- Drives a rubber track from a small gearmotor on a teaching robot.
- Track, about its middle plane: 6.5 mm pitch; windows 3.4 mm along by 3.8 mm across in the middle; two rows of lugs on the inside, 1.5 mm high, from 4.5 to 6.3 mm off the middle.
- Gearmotor shaft: 5.4 mm thick with flats 3.7 mm apart. The flats begin 13 mm inside the track's middle plane and end 3.5 mm inside it. The end has a hole for a 2 mm tapping screw. The motor's mount lies 13.5 mm inside that plane.
- The shaft turns at 183 rpm unloaded; the track should then run at about 0.3 m/s.
- A jam puts 0.07 N m on the shaft.
- Pupils fit it by hand and screwdriver. 6,000 a year.

At 183 rpm, 0.3 m/s takes 98 mm of track a turn: 15 teeth at 6.5 mm. The teeth are 2.6 mm long at the root and 2.8 mm wide, so they enter the windows with 0.8 and 1.0 mm to spare, and they taper to lead in.

The rim has a raised band 7 mm wide that runs between the lugs, and shoulders 1.6 mm lower that clear them.

The shaft ends short of the track's middle, so the wheel is dished: a long hub reaches 13 mm inward and takes the flats over 9.5 mm. At 0.07 N m they press with about 1.6 MPa on average if they bear along their whole length. ABS stands several times that, which allows for the shorter contact that draft leaves. The socket has 0.05 mm of play at its floor, and draft opens it to 0.25 mm at the mouth, so it slides on by hand. A well from outside takes the screw's head.

CAD program (build123d, mm):

```python
"""Sprocket."""

import math
from build123d import *

ON_BASE = (Align.CENTER, Align.CENTER, Align.MIN)
SEAT_DRAFT = 0.6
TAP_CLEAR = 2.2
TRACK_Y = 43.5
SPROCKET_R = 14.8
SPROCKET_RIM = 13.2
SPROCKET_TEETH = 15
TOOTH_H, TOOTH_W, HUB_FLOOR = 1.8, 2.8, 1.5
SOCKET_PLAY = 0.05  # of the sprocket on its shaft, at the socket's floor; the draft opens it toward the mouth
WHEEL_HALF, BAND_HALF, WEB_Z, WEB_T, WEB_ROUND = 6.6, 3.5, 1, 1.6, 0.6
WEB_IN, WEB_OUT = WEB_Z - WEB_T / 2, WEB_Z + WEB_T / 2
SHAFT_D, SHAFT_FLATS, SHAFT_END, FLAT_FROM = 5.4, 3.7, 40, 30.5  # the flatted wheel shaft of TT gear motors


def rim(band, shoulder, ring=None):
    """Half section of a wheel's rim from its outer web face round to its inner one: a raised band between two shoulders."""
    inside = shoulder - 1
    step = [(band - 0.1, BAND_HALF)] if ring is None else [(band - 0.1, 3), (ring, 3), (ring - 0.05, 4.2)]
    side = [(inside, WHEEL_HALF), (shoulder, WHEEL_HALF), (shoulder + 0.06, step[-1][1]), *step[::-1]]
    return [(inside - 0.1, WEB_OUT), *side, (band, WEB_Z), *[(r, -z) for r, z in side[::-1]], (inside - 0.15, WEB_IN)]


def wheel_section(points):
    """Rim and hub, rounded where they meet the web."""
    with BuildSketch(Plane.XZ) as sketch:
        Polygon(*points[::-1], align=None)
        fillet([corner for corner in sketch.vertices() if math.isclose(abs(corner.Y - WEB_Z), WEB_T / 2)], WEB_ROUND)
    return sketch.sketch


def shaft_section(z, play=0):
    """The output shaft's two flats."""
    with BuildSketch(Plane.XY.offset(z)) as sketch:
        Circle((SHAFT_D + play) / 2)
        Rectangle(2 * SHAFT_D, SHAFT_FLATS + play, mode=Mode.INTERSECT)
    return sketch.sketch


mouth, floor = FLAT_FROM - TRACK_Y, SHAFT_END - TRACK_Y
seat = floor + HUB_FLOOR
mouth_play = SOCKET_PLAY + 2 * (floor - mouth) * math.tan(math.radians(SEAT_DRAFT))
hub = [(4.5, WEB_IN), (4.25, mouth), (TAP_CLEAR / 2, mouth), (TAP_CLEAR / 2, seat), (2.35, seat), (2.5, 4), (3.8, 4), (3.85, 3), (4.6, 3), (4.7, WEB_OUT)]
with BuildPart() as wheel:
    revolve(wheel_section(rim(SPROCKET_R, SPROCKET_RIM) + hub), Axis.Z)
    with BuildSketch():  # teeth that enter the track's windows
        with PolarLocations(SPROCKET_R, SPROCKET_TEETH, start_angle=90):
            Polygon((-0.5, -1.3), (0, -1.3), (TOOTH_H, -0.5), (TOOTH_H, 0.5), (0, 1.3), (-0.5, 1.3), align=None)
    extrude(amount=TOOTH_W / 2, both=True)
    extrude(shaft_section(mouth, mouth_play), floor - mouth, taper=SEAT_DRAFT, mode=Mode.SUBTRACT)
    with Locations((0, 0, mouth)):
        Cone(SHAFT_D / 2 + 0.4, SHAFT_D / 2 - 1.2, 1.6, align=ON_BASE, mode=Mode.SUBTRACT)

result = wheel.part
```
